Background: a vacuum unit on a robot arm carries exchangeable suction grippers. This part stays on the unit, passes the air and lets the gripper be pulled off after one screw is loosened.

Requirements, with heights below the unit's foot:

- Foot: flat, Ø56, air port Ø13.2 in the centre, four M4 threads on Ø46 at 0°, 90°, 180° and 270°. A silencer beside it begins at radius 32.5 mm.
- Gripper's ring: top face at 15.5 mm, Ø40 outside. Its bore is Ø18.5 for 6.5 mm, then narrows to Ø17.5 down to 10 mm. An M3 set screw at 0°, 4.5 mm below the top face, ends at radius 7.5 mm. At 180° there is a Ø4.04 hole on radius 15.5 mm.
- Both joints must be airtight at 0.75 bar below atmosphere. The seal must survive frequent changes.
- 40 N of pull, and 42 N m of twist in a brake stop.
- 2,000 a year.

A plug that slides into the ring gives a quick change and an air path in one. The part is turned from 6061-T6 with a Ø8 bore; the lobed outline and screw seats are milled. It is tumbled and anodised.

The plug has two diameters. Its upper land, Ø18.42, guides the ring. The O-ring, 15 × 1.5, sits lower down on the Ø17.4 nose. At Ø18 outside it passes the Ø18.5 bore, and with it the edge of the screw's hole, without touching. It is squeezed only at the end, by 0.25 mm. A second O-ring in a face groove seals round the port.

The set screw enters a drilled pocket with a cone, so the pull rests on metal. A Ø4 dowel takes the twist: 42 N m / 15.5 mm = 2.7 kN, or 97 MPa over the 7 mm that it sits in the flange. The dowel itself is sheared at 216 MPa, so it must be a hardened one.

Four lobes, reaching radius 28 mm, carry the M4 screws clear of the silencer. Their heads are sunk, so the gripper's ring can lie flat.

At the foot only friction holds the twist, so the full lobed outline runs right up to it, with the Ø4.5 screw holes drilled through. The faces press together round the screws, at radius 23 mm: four M4 screws of class 8.8 at about 4 kN each and a friction of 0.15 hold 55 N m against 42 N m. A plain Ø35 neck there would bear on its outer land, at a mean radius of 15 mm, and give only 36 N m.

The part in CadQuery (millimetres):

```python
"""Change flange."""

import math
import cadquery as cq

CLEAR = {2: 2.4, 2.5: 2.9, 3: 3.4, 4: 4.5, 5: 5.5, 6: 6.6, 8: 8.5}
COUNTERBORE = {3: 6, 4: 7.5}
FOOT_BOLT_R = 23
QC_R = 23
QC_LOBE = 5
QC_THICK = 15.5
QC_RING = 10
QC_LOCK = 4.5
QC_HEAD = 5.5
QC_PLUG_R = 9.25
AIR_R = 4
FACE_RING_R = 11.5
QC_SEAL_R = 8.75
QC_STEP = -6.5
QC_SEAL_Z = -8.4
QC_TIP_R = 7.5
QC_POCKET = 3.1
QC_DOWEL_R = 15.5
QC_DOWEL_IN = 7


def tan(angle):
    return math.tan(math.radians(angle))


def drill_point(plane, d, depth):
    """A short hole along the plane's -x that ends in the drill's 118 degree cone."""
    return (
        cq.Workplane(plane)
        .polyline([(0, 0), (0, d / 2), (d / 2 * tan(31) - depth, d / 2), (-depth, 0)])
        .close()
        .revolve(360, (0, 0), (1, 0))
    )


QC_FOOT = -QC_THICK
QC_POINT = QC_PLUG_R - QC_TIP_R + 1.14 * tan(31)  # the screw's tip seats in the drill's cone


def change_flange_section():
    """The plug steps down to its O-ring 15 x 1.5, which so passes the lock screw's hole without touching it."""
    r, plug, nose = FOOT_BOLT_R + QC_LOBE + 0.5, QC_PLUG_R - 0.04, QC_SEAL_R - 0.06
    step, seal, end = QC_FOOT + QC_STEP, QC_FOOT + QC_SEAL_Z, QC_FOOT - QC_RING + 0.1
    return (
        cq.Workplane("XZ")
        .polyline([
            (AIR_R, -0.3), (AIR_R + 0.3, 0), (r, 0), (r, QC_FOOT),
            (plug, QC_FOOT), (plug, step + 0.1), (nose, step - 0.6),
            (nose, seal + 0.9), (7.5, seal + 0.9), (7.5, seal - 0.9), (nose, seal - 0.9),
            (nose, end + 0.2), (nose - 0.2, end), (AIR_R + 0.3, end), (AIR_R, end + 0.3),
        ])
        .close()
    )


def change_flange_outline():
    """It runs right up to the foot, so that the faces press together round the screws and hold the twist by friction."""
    return (
        cq.Workplane("XY")
        .circle(QC_R)
        .extrude(-40)
        .polarArray(FOOT_BOLT_R, 0, 360, 4)
        .circle(QC_LOBE)
        .extrude(-40)
        .edges("|Z")
        .filter(lambda e: abs(math.hypot(e.Center().x, e.Center().y) - QC_R) < 0.01)
        .fillet(5.5)
    )


foot = cq.Workplane(cq.Plane((0, 0, QC_FOOT), (1, 0, 0), (0, 0, -1)))
pocket = drill_point(cq.Plane.named("XZ", (QC_PLUG_R, 0, QC_FOOT - QC_LOCK)), QC_POCKET, QC_POINT)
face_ring = cq.Workplane("XY").circle(FACE_RING_R + 1).circle(FACE_RING_R - 1).extrude(-1.15)

result = (
    change_flange_section()
    .revolve(360, (0, 0), (0, 1))
    .intersect(change_flange_outline())
    .copyWorkplane(foot)
    .polarArray(FOOT_BOLT_R, 0, 360, 4)
    .cboreHole(CLEAR[4], COUNTERBORE[4], QC_HEAD)
    .pushPoints([(-QC_DOWEL_R, 0)])
    .hole(4, QC_DOWEL_IN)  # the dowel clocks the gripper and carries the wrist's torque
    .pushPoints([(-QC_DOWEL_R, 0)])
    .hole(3.8, QC_DOWEL_IN + 0.6)
    .cut(pocket)
    .cut(face_ring)  # O-ring 21 x 1.5
)
```
